Four identical corner columns hold up the robot's tower. Heights below are from a column's foot, which stands on a 5 mm steel sill.

The column is 928 mm high. Rails 25 mm square meet it: flush with its top, centred at 638.5 mm, and on the rear pair also at 273 mm. The side skin lies against its outer face, 209 mm from the robot's middle plane, and takes M4 screws at 100, 343, 617 and 860 mm. The air duct's flanges end 170 mm from that plane. Brackets for cables and a hinged cover join the rear pair.

A person pushes the robot with 100 N at 631 mm, shared by the four. Skins come off for repairs, so the screw points must stand repeated use. We build 800 columns a year.

Square tube suits a column that is met by rails on two sides and a skin on a third. I take 25 × 25 × 2 mm, the rails' own size, so faces lie flush and every joint is a plain square cut. It fits the 39 mm between duct and skin.

Treated as a free cantilever, each column takes 25 N at 631 mm. That gives 15,800/1,228 = 13 MPa at the foot and 0.6 mm of sway; the rails reduce both.

The tube is sawn to length and drilled in a jig, then welded and coated with the frame. A 2 mm wall would hold fewer than three turns of M4, too few for skins that are often removed. So the four holes, in one wall only, are 6 mm for blind rivet nuts. All four columns are the same piece, turned to face outward.

The part in CadQuery (millimetres):

```python
"""Upright."""

import cadquery as cq

RIVET_NUT_D = 6
SIDES = (1, -1)  # below, above LAMP_Z
NECK_TOP = 372
TUBE, TUBE_WALL, TUBE_R = 25, 2, 3
FRAME_TOP = 1305
SILL_T = 5
FRAME_Z = NECK_TOP + SILL_T
LAMP_Z = 857
LAMP_BAY = 966
HOOP_Z = 21
GUARD_REACH = 17
GUARD_H = LAMP_BAY - 2 * HOOP_Z
END_SCREW_Z, GUARD_SCREW_Z = ([LAMP_Z - s * z for s in SIDES] for z in (380, GUARD_H / 6 - GUARD_REACH))
SIDE_SCREW_Z = sorted(END_SCREW_Z + GUARD_SCREW_Z)


def box_tube(w, h, wall, r, length):
    """Rectangular tube along z from 0."""
    outer = cq.Workplane("XY").rect(w, h).extrude(length).edges("|Z").fillet(r)
    inner = cq.Workplane("XY").rect(w - 2 * wall, h - 2 * wall).extrude(length).edges("|Z").fillet(r - wall)
    return outer.cut(inner)


length = FRAME_TOP - FRAME_Z
places = [z - FRAME_Z for z in SIDE_SCREW_Z]
d = RIVET_NUT_D
depth = TUBE_WALL + 1

holes = (
    cq.Workplane("YZ", origin=(TUBE / 2, 0, 0))
    .pushPoints([(0, z) for z in places])
    .circle(d / 2)
    .extrude(-depth)
)
tube = box_tube(TUBE, TUBE, TUBE_WALL, TUBE_R, length).cut(holes)

result = tube
```
